A rope pulley block hangs from a frame and swings on this pin.

- Two fixed ears, 10 mm thick with 16.2 mm holes, 127 mm over their outer faces.
- Between them the block's head turns on two bronze bushes, 16 mm bore, whose middles are 90 mm apart.
- The ropes pull 2.6 kN along the pin's direction, but 117 mm below it. The pin feels this as 3.4 kN crosswise at each bush, in opposite directions.
- The ears must not be squeezed together, or the block binds.
- It goes in from one end and takes an M12 lock nut. There is room for a spanner at both ends.
- People hang below. 48 a year.

The pull doesn't shear this pin; it tries to tilt the block, and that bends the pin between bush and ear. The ears' middles are 117 mm apart and the bushes' 90 mm, so each ear holds against 3.4 x 90 / 117 = 2.6 kN. With 13.5 mm between the middles of ear and bush, that gives 35 N m, or about 88 MPa in a 16 mm shank. I take toughened 42CrMo4 for a wide margin, as people hang below.

The shank is turned to 15.96 mm, a running fit in the bushes. It is 127.5 mm long, half a millimetre more than the ears, so the nut tightens against the shank's end and never pinches them. A relief behind the M12 thread lets the nut seat fully. The head is 25 mm across and 6 mm thick, with two flats at 21 mm to hold it while the nut is tightened.

CAD program (build123d, mm):

```python
"""Block pin."""

from build123d import *

DOWN = (Align.CENTER, Align.CENTER, Align.MAX)
PITCH = {3: 0.5, 4: 0.7, 6: 1.0, 8: 1.25, 10: 1.5, 12: 1.75, 16: 2.0}  # metric coarse threads
FLATS = {21: 18, 25: 21, 30: 24}  # a pin's head, and the spanner that holds it


def half_section(outside, inside=None):
    """The sketch that a turned piece is revolved from; outside and inside are (diameter, z), z rising."""
    inside = inside or [(0, outside[0][1]), (0, outside[-1][1])]
    with BuildSketch(Plane.XZ) as section:
        Polygon(*[(d / 2, z) for d, z in outside + inside[::-1]], align=None)
    return section.sketch


def headed(head, thick, shank, grip, m, thread):
    """A pin: its head under z = 0, the shank, a relief and a thread M m."""
    root, relief, end = m - 1.5 * PITCH[m], grip + 2 * PITCH[m], grip + thread
    return [(head - 2, -thick), (head, 1 - thick), (head, 0), (shank, 0), (shank, grip - 1), (shank - 1, grip), (root, grip), (root, relief), (m, relief), (m, end - 1.5), (m - 3, end)]


EAR_T, EAR_PLAY = 10, 0.5
BLOCK_HEAD_L = 100
BLOCK_BUSH = (16, 22, 16, 28, 3)
BLOCK_EAR_Y = BLOCK_HEAD_L / 2 + BLOCK_BUSH[4] + EAR_PLAY
BLOCK_GRIP = 2 * (BLOCK_EAR_Y + EAR_T) + EAR_PLAY  # the nut seats on the pin, and doesn't bend the ears
BLOCK_PIN = headed(25, 6, 15.96, BLOCK_GRIP, 12, 20)
profile = BLOCK_PIN

(head, _), thick = profile[1], -profile[0][1]
with BuildPart() as piece:
    revolve(half_section(profile), Axis.Z)
    with GridLocations(0, FLATS[head] + head, 1, 2):
        Box(head, head, thick, align=DOWN, mode=Mode.SUBTRACT)

result = piece.part
```
